The front of a camera head hangs on one shaft and rolls about it. Please work out that shaft.

Zero is the front face of the front bearing; distances run backwards. Two bearings with 10 mm bores lie at 0 to 5 mm and 75 to 80 mm. Behind the second come a 1 mm shim and a gear with a 10 mm bore, from 81 to 93 mm, driven through a 3 x 3 x 10 mm parallel key. A cap behind the gear must keep gear and head on, and must come off to remove the head.

The head is bolted on by a 5 mm plate with an 8 mm centring hole. The plate's rear face lies 6 mm ahead of zero, and its screws come from the front.

A hand can press down with 100 N up to 63 mm ahead of zero. The gear brings up to 2.1 N m. Clean room, two a year.

The load hangs in front of the first bearing, so bending there decides. From the bearing's middle the lever is 65.5 mm, which makes 6.55 N m. On a 10 mm journal that is 67 MPa, well within stainless 303. The journal can run at one diameter through both bearings and the gear, and everything slides on from behind.

In front the shaft steps up to 12.5 mm for 2 mm, a shoulder for the inner ring, and then to a flange 26 mm across and 4 mm thick. The flange lies close to the bearing, so the overhang stays short. An 8 mm spigot, 3 mm long, centres the head's plate, and three M2.5 threads on a 19 mm circle take its screws.

The shaft ends at 93 mm, level with the gear, with an M4 thread 10 mm deep for the cap. A seat 1.8 mm deep holds the key. The whole is turned from one bar, so flange and journal run true.

The model, in build123d:

```python
"""Roll shaft, along y, which grows to the rear. The brief's zero, the front face of the front bearing, lies at y = -36."""

import math
from build123d import *

EYES_AHEAD = 100
THIN = 4
LEAD_IN = 0.3
PITCH_OF = {2: 0.4, 2.5: 0.45, 3: 0.5, 4: 0.7, 5: 0.8, 8: 1, 12: 1, 20: 1.5, 25: 1.5}
SLIP = 0.02  # play of a pilot, taken off the shaft
JOINT_BEARING = (10, 19, 5, 21, 1)  # F6800
JOURNAL, SHOULDER, SHAFT_END = JOINT_BEARING[0], 12.5, 8
FACE = 5
PINION_TEETH_FROM = 7
X = Vector(1, 0, 0)
Y = Vector(0, 1, 0)


def spots(normal, points):
    """Places on a face, each with its z pointing out of the face."""
    across = Y if abs(normal.X) > 0.99 else X
    return [Plane(point, x_dir=across, z_dir=normal).location for point in points]


def bolt_circle(place, radius, count, start=0):
    return [place * Pos(*polar(radius, start + 360 * k / count)) for k in range(count)]


def deeper(places, depth):
    return [place * Pos(0, 0, -depth) for place in places]


def polar(radius, angle, centre=(0, 0)):
    return centre[0] + radius * math.cos(math.radians(angle)), centre[1] + radius * math.sin(math.radians(angle))


FRONT_BLOCK_Y = -36
REAR_BLOCK_Y = 38
HEAD_PLATE_Y, HEAD_PLATE_T = 53, 5  # the head's plate: its front face, from the axis on which the eyes tilt, EYES_AHEAD of the origin; its thickness
ROLL_FLANGE_Y, ROLL_FLANGE_D, ROLL_BOLT_R = HEAD_PLATE_Y + HEAD_PLATE_T - EYES_AHEAD, 26, 9.5
ROLL_GEAR_Y = REAR_BLOCK_Y + PINION_TEETH_FROM
ROLL_END_Y = ROLL_GEAR_Y + FACE + 7
KEY_W = 3
KEY_L = 10
KEY_SEAT = JOURNAL / 2 - 1.8
KEY = Pos(0, (ROLL_GEAR_Y + ROLL_END_Y) / 2 - 0.5, KEY_SEAT) * Rot(0, 0, 90)
ROLL_SHAFT_OUTLINE = [(0, ROLL_FLANGE_Y - 3), (SHAFT_END - SLIP, ROLL_FLANGE_Y - 3, LEAD_IN), (SHAFT_END - SLIP, ROLL_FLANGE_Y), (ROLL_FLANGE_D, ROLL_FLANGE_Y, LEAD_IN),
                      (ROLL_FLANGE_D, ROLL_FLANGE_Y + THIN, LEAD_IN), (SHOULDER, ROLL_FLANGE_Y + THIN), (SHOULDER, FRONT_BLOCK_Y), (JOURNAL, FRONT_BLOCK_Y),
                      (JOURNAL, ROLL_END_Y, LEAD_IN), (0, ROLL_END_Y)]
ROLL_SCREWS = bolt_circle(spots(-Y, [(0, ROLL_FLANGE_Y - HEAD_PLATE_T, 0)])[0], ROLL_BOLT_R, 3, 90)
ROLL_END = spots(Y, [(0, ROLL_END_Y, 0)])  # the cap is screwed hard to the shaft's end: it keeps the gear against its shim, and the head on the neck
ROLL_THREAD = 10
DOWN = (Align.CENTER, Align.CENTER, Align.MAX)


def chamfered(outline):
    """The corners of a turned outline as (radius, place), with its chamfers."""
    corners, points = [Vector(c[0] / 2, c[1]) for c in outline], []
    for k, corner in enumerate(corners):
        if len(outline[k]) == 3:
            points += [corner + (other - corner).normalized() * outline[k][2] for other in (corners[k - 1], corners[(k + 1) % len(corners)])]
        else:
            points.append(corner)
    return [(p.X, p.Y) for p in points]


def turned(outline, axis=Axis.Z, mode=Mode.ADD):
    """Revolves a turned outline about an axis."""
    radial = Y if axis.direction.X else X
    revolve(Face(Wire.make_polygon([radial * r + axis.direction * at for r, at in chamfered(outline)])), axis, mode=mode)


def drilled(places, d, depth, point=False):
    with Locations(*places):
        Cylinder(d / 2, depth, align=DOWN, mode=Mode.SUBTRACT)
    if point:
        with Locations(*deeper(places, depth)):
            Cone(0, d / 2, 0.3 * d, align=DOWN, mode=Mode.SUBTRACT)


def tapped_holes(places, thread, depth, blind=True):
    drilled(places, thread, depth)
    if blind:
        drilled(places, thread - PITCH_OF[thread], depth + 2 * PITCH_OF[thread], point=True)


def keyseat(place, length):
    with BuildSketch(Plane(place)) as seat:
        SlotOverall(length, KEY_W)
    extrude(seat.sketch, KEY_W, mode=Mode.SUBTRACT)


with BuildPart() as shaft:
    turned(ROLL_SHAFT_OUTLINE, Axis.Y)
    tapped_holes(deeper(ROLL_SCREWS, HEAD_PLATE_T), 2.5, THIN, blind=False)
    tapped_holes(ROLL_END, 4, ROLL_THREAD)
    keyseat(KEY, KEY_L)

result = shaft.part
```
